Needed: 200 a year of the wall that closes a ram's guide box from behind and holds its drive. Seen from behind; datum at mid-width and mid-height (mm).

- Side walls, 15 thick, centred at x = ±80.5: M8 threads at z = ±38, ±114. Outer width 176, box height 280.
- Gearbox plate, 120 wide and 180 high, centred at (-6, 45): M8 screws at ±35, ±78 from its centre. It shifts sideways to set the mesh.
- Pinion, diameter 57, enters 6 toward -x from its working place.
- Mesh adjuster: M5 at (-75, ±12).
- M12 x 1 sensors at (-41, -58), (-14, -124), (-14, -100).
- Grease fittings M6 x 0.75 at x = ±64, z = -98, -78, -58.
- Floor below: M6 screws at x = ±60.
- An M16 locking screw at (6, -70) holds the ram: 579 N, 57.5 from the wall's inner face.
- Peak rack force: 3,420 N, vertical.

The rack force runs vertically while the gearbox plate must move sideways. A recess 3 mm deep and 180.2 mm high, right across the wall, does both jobs. Its shoulders take the 3,420 N at 3,420 / (120 × 3) = 9.5 MPa, should the clamping screws slip. The plate has 0.2 mm of play between the shoulders, so friction carries the force first: four M8 screws at 15 N m clamp with about 9,400 N each and hold 4 × 9,400 × 0.15 = 5,640 N.

The wall is milled from 20 mm 6061-T6 plate. That leaves 17 mm of thread for the gearbox's M8 screws and a full 20 mm for the M16 locking screw, which brings in 33 N m.

The pinion's opening is a slot 64 mm high and 70 mm wide. It clears the teeth by 3.5 mm above and below and includes the 6 mm entry shift. Sensors and grease fittings screw straight into the wall, below the recess. The sensors' gap is then set from behind. The two floor screws enter the lower edge, at mid-thickness.

The model, in build123d:

```python
"""Rear plate. Seen from behind; the heights given above as z run along y here, and the inner face is at z = 0.
Z_DRIVE_X, Z_PUSH_X, LOCK_AT and Z_TRACKS count x as seen from the front; the REAR_ lists turn it round."""

import math
from build123d import *

PITCH = {3: 0.5, 4: 0.7, 5: 0.8, 6: 1, 8: 1.25, 10: 1.5, 12: 1, 16: 2, 20: 1.5}  # M12 and M20 are fine threads
TAP_DRILL = {3: 2.5, 4: 3.3, 5: 4.2, 6: 5, 8: 6.8, 12: 11, 16: 14, 20: 18.5}
CLEARANCE = {3: 3.4, 4: 4.5, 5: 5.5, 6: 6.6, 8: 9, 10: 11, 16: 17}
RUN_OUT = 3  # pitches of drilled hole under a blind thread
GUIDE_H = 28
GREASE_THREAD = 6
Z_LINE_X, Z_LINE_PORTS = 64, (-98, -78, -58)  # down each side of the rear plate
MODULE = 2
LEAD = 500 / 3
PITCH_R = LEAD / math.tau
RACK = 24
RACK_LINE = RACK - MODULE
MESH = RACK_LINE + PITCH_R  # from the rack's back to the pinion's axis
MOUNT_W = 120
MOUNT_L = 180
MOUNT_SUNK = 3
MOUNT_PLAY = 0.2
MOUNT_SCREWS = [(x, y) for y in (-78, 78) for x in (-35, 35)]
PINION_WAY, PINION_SHIFT = 64, 6  # the slot that a pinion enters by, beside its rack
PUSH_W = 12
PUSH_GAP = 3
PUSH_SCREWS = [(-12, 0), (12, 0)]
RAM = 90
SHOULDER = 2.5
Z_RACK_X = SHOULDER - RAM / 2
RAM_RELIEF = 1.5
BOX_H = 280
WALL_T = 15
REAR_T = 20
BOX_IN = RAM / 2 + GUIDE_H
BOX_OUT = BOX_IN + WALL_T
WALL_MID = BOX_IN + WALL_T / 2
WALL_SCREWS_Z = (-114, -38, 38, 114)
CROSS_FEET = (-60, 60)  # screws from the floor
Z_DRIVE_X, Z_DRIVE_Z = Z_RACK_X + MESH, 45  # the gearbox's axis
Z_PUSH_X = Z_DRIVE_X + MOUNT_W / 2 + PUSH_GAP + PUSH_W / 2
LOCK_AT = (-6, -70)
LOCK_SCREW = 16
BARREL_D = 12
Z_TRACKS = [(41, RAM / 2), (14, RAM / 2 - RAM_RELIEF)]  # x of each row of sensors, and the ram's face before it
Z_SENSORS = [(*Z_TRACKS[0], -58), (*Z_TRACKS[1], -124), (*Z_TRACKS[1], -100)]  # lower limit, home, upper limit


def tapped(m, depth=None, drilled=None):
    """A metric thread, right through or so deep over its tap drill."""
    Hole(m / 2, depth)
    if depth:
        Hole(TAP_DRILL[m] / 2, drilled or depth + RUN_OUT * PITCH[m])


def on(plane, points):
    """Places on a plane, with z out of it."""
    return [plane.location * Location((*p, 0)[:3]) for p in points]


def top(z):
    return Plane.XY.offset(z)


def edge(points, way):
    """Places on a piece's edge, looking that way."""
    return [Plane(p, z_dir=way).location for p in points]


BASE = (Align.CENTER, Align.CENTER, Align.MIN)
WALL_SCREWS = [(s * WALL_MID, z) for s in (-1, 1) for z in WALL_SCREWS_Z]
FOOT_THREAD = 15


def cross_feet(thickness):
    return [(x, -BOX_H / 2, thickness / 2) for x in CROSS_FEET]


REAR_MOUNT_HOLES = [(x - Z_DRIVE_X, Z_DRIVE_Z + z) for x, z in MOUNT_SCREWS]
REAR_PUSH_HOLES = [(-Z_PUSH_X, z) for z, _ in PUSH_SCREWS]
REAR_LINE_HOLES = [(-s * Z_LINE_X, z) for s in (1, -1) for z in Z_LINE_PORTS]  # left, then right
REAR_LOCK_HOLES = [(-LOCK_AT[0], LOCK_AT[1])]
REAR_SENSOR_HOLES = [(-x, z) for x, _, z in Z_SENSORS]
REAR_PINION_WAY = (-Z_DRIVE_X - PINION_SHIFT / 2, Z_DRIVE_Z)

with BuildPart() as plate:
    Box(2 * BOX_OUT, BOX_H, REAR_T, align=BASE)
    with Locations((0, Z_DRIVE_Z, REAR_T - MOUNT_SUNK)):  # guides the gearbox plate
        Box(2 * BOX_OUT, MOUNT_L + MOUNT_PLAY, MOUNT_SUNK, align=BASE, mode=Mode.SUBTRACT)
    with BuildSketch():
        with Locations(REAR_PINION_WAY):
            SlotCenterToCenter(PINION_SHIFT, PINION_WAY)
    extrude(amount=REAR_T, mode=Mode.SUBTRACT)
    with Locations(*on(top(REAR_T), WALL_SCREWS)):
        Hole(CLEARANCE[8] / 2)
    with Locations(*on(top(REAR_T), REAR_MOUNT_HOLES)):
        tapped(8)
    with Locations(*on(top(REAR_T), REAR_PUSH_HOLES)):
        tapped(5)
    with Locations(*on(top(REAR_T), REAR_SENSOR_HOLES)):
        tapped(BARREL_D)
    with Locations(*on(top(REAR_T), REAR_LINE_HOLES)):
        tapped(GREASE_THREAD)
    with Locations(*on(top(REAR_T), REAR_LOCK_HOLES)):
        tapped(LOCK_SCREW)
    with Locations(*edge(cross_feet(REAR_T), (0, -1, 0))):
        tapped(6, FOOT_THREAD)

result = plate.part
```
